This part joins one finger of a robotic hand to the palm's frame plate. 4,000 are needed a year.

Datum: the knuckle axis, with x along it, y toward the palm side and z toward the fingertip.

- **Finger:** turns 85° on a 2.5 mm pin at the datum, in two bushes of 3.5 mm outside diameter and 2.5 mm length. Its fork is drafted: 8.8 mm wide inside at its floor, 6.6 mm from the pin toward the fingertip, and 9.26 mm at the pin.
- **Link:** 2 mm thick, in the middle plane, on a fixed 2.5 mm pin at y = 4.4, z = -3.2.
- **Frame plate:** its seat faces the back of the hand at y = 1.8, is 14.1 mm wide and ends at z = -10. It has M2.5 threads at x = ±4.8 and a 2 mm dowel hole at x = 0, all at z = -13.2.
- **Push rod:** 4.5 mm thick, passes behind with its axis at y = -5.5. Screws must be reached from the back, beside it.
- **Load:** 320 N toward the fingertip at the knuckle pin, and 107 N the other way at the link pin.

Two pins and a seat must be held in exact relation, under a net pull of about 215 N along the plate. I mill the bracket from 6061-T6, with bores, outline and link slot in one set-up.

The upper part is 8.6 mm wide, which leaves 0.33 mm a side in the finger's fork at the pin, and 0.1 mm near the fork's floor, where the link pin's nose comes at full bend. A 2.4 mm slot takes the link and leaves two cheeks of 3.1 mm, enough for the 2.5 mm bushes. Round each bush the hub keeps a wall of 1.45 mm. The link's pin sits in a nose that reaches over the plate's edge, with a 3.2 mm hollow radius below it.

The foot is 14 mm wide, so the plate's seat locates it. It is 4.8 mm thick and stops at y = -3, just clear of the rod. The screws stand either side of the rod. The dowel between them takes the pull: 215 N on 3.14 mm² is 68 MPa in shear.

The model, in FreeCAD:

```python
"""Knuckle bracket. A dowel takes the rod's thrust; the two screws beside the rod are reached from the back."""

import math
import FreeCAD as App
import Part
from FreeCAD import Vector

PIN = 2.5
DOWEL = 2
PIN_SEAT = PIN - 0.02
BUSH_D = 3.5
LEAD_IN = 0.3
EYE_R = 2.2
LINK_SLOT = 2.4
CLEAR = {1.6: 1.8, 2: 2.2, 2.5: 2.7, 3: 3.4}
SEAM_Y = 1
FRAME_Y = SEAM_Y
SEAT = 0.8
LINK_ROOT = (4.4, -3.2)
BRACKET_W = 8.6
SOLE_W, SOLE_Z, SOLE_TOP, BRACKET_SLOT_Z = 14, (-16.2, -10.2), -3, -5.8  # the knuckle bracket's foot
BRACKET_SCREWS, BRACKET_DOWEL = [(x, sum(SOLE_Z) / 2) for x in (4.8, -4.8)], (0, sum(SOLE_Z) / 2)


def belt(x, wheels):
    """The outline that runs anticlockwise round circles (y, z, radius): 0 is a corner, a negative radius a hollow."""
    outs = []
    for (y0, z0, r0), (y1, z1, r1) in zip(wheels, [*wheels[1:], wheels[0]]):
        a = math.atan2(z1 - z0, y1 - y0) - math.acos((r0 - r1) / math.hypot(y1 - y0, z1 - z0))
        outs.append(Vector(0, math.cos(a), math.sin(a)))
    edges = []
    for i, (y, z, r) in enumerate(wheels):
        centre = Vector(x, y, z)
        start, end = centre + outs[i - 1] * r, centre + outs[i] * r
        if r:
            middle = (outs[i - 1] + outs[i]).normalize()
            edges.append(Part.Arc(start, centre + middle * r, end).toShape())
        y1, z1, r1 = wheels[(i + 1) % len(wheels)]
        edges.append(Part.LineSegment(end, Vector(x, y1, z1) + outs[i] * r1).toShape())
    return Part.Face(Part.Wire(edges))


def cross_holes(place, d, width):
    """A pin hole along x; in a piece of the given width its ends have a lead-in."""
    y, z = place
    tools = [Part.makeCylinder(d / 2, 30, Vector(-15, y, z), Vector(1, 0, 0))]
    for end in (1, -1):
        tools.append(Part.makeCone(d / 2 - 0.1, d / 2 + LEAD_IN + 0.1, LEAD_IN + 0.2,
                                   Vector(end * (width / 2 - LEAD_IN - 0.1), y, z), Vector(end, 0, 0)))
    return tools


def sole_hole(place, d):
    """A hole along y through the sole."""
    x, z = place
    return Part.makeCylinder(d / 2, 30, Vector(x, -15, z), Vector(0, 1, 0))


sole = FRAME_Y + SEAT
bracket = belt(-BRACKET_W / 2, [
    (0, 0, 3.2),
    (-2.7, -5, 0),
    (SOLE_TOP, SOLE_Z[1], 0),
    (SOLE_TOP, SOLE_Z[0], 0),
    (sole, SOLE_Z[0], 0),
    (sole + 3.2, -8.7, -3.2),
    (*LINK_ROOT, EYE_R),
]).extrude(Vector(BRACKET_W, 0, 0))
foot = Part.makeBox(SOLE_W, sole - SOLE_TOP, SOLE_Z[1] - SOLE_Z[0], Vector(-SOLE_W / 2, SOLE_TOP, SOLE_Z[0]))
bracket = bracket.fuse(foot).removeSplitter()

slot = Part.makeBox(LINK_SLOT, 18, 9 - BRACKET_SLOT_Z, Vector(-LINK_SLOT / 2, -9, BRACKET_SLOT_Z))
tools = [slot]
tools += cross_holes((0, 0), BUSH_D, BRACKET_W)
tools += cross_holes(LINK_ROOT, PIN_SEAT, BRACKET_W)
tools += [sole_hole(place, CLEAR[2.5]) for place in BRACKET_SCREWS]
tools.append(sole_hole(BRACKET_DOWEL, DOWEL))
for tool in tools:
    bracket = bracket.cut(tool)

result = bracket.removeSplitter()
Part.show(result)
```
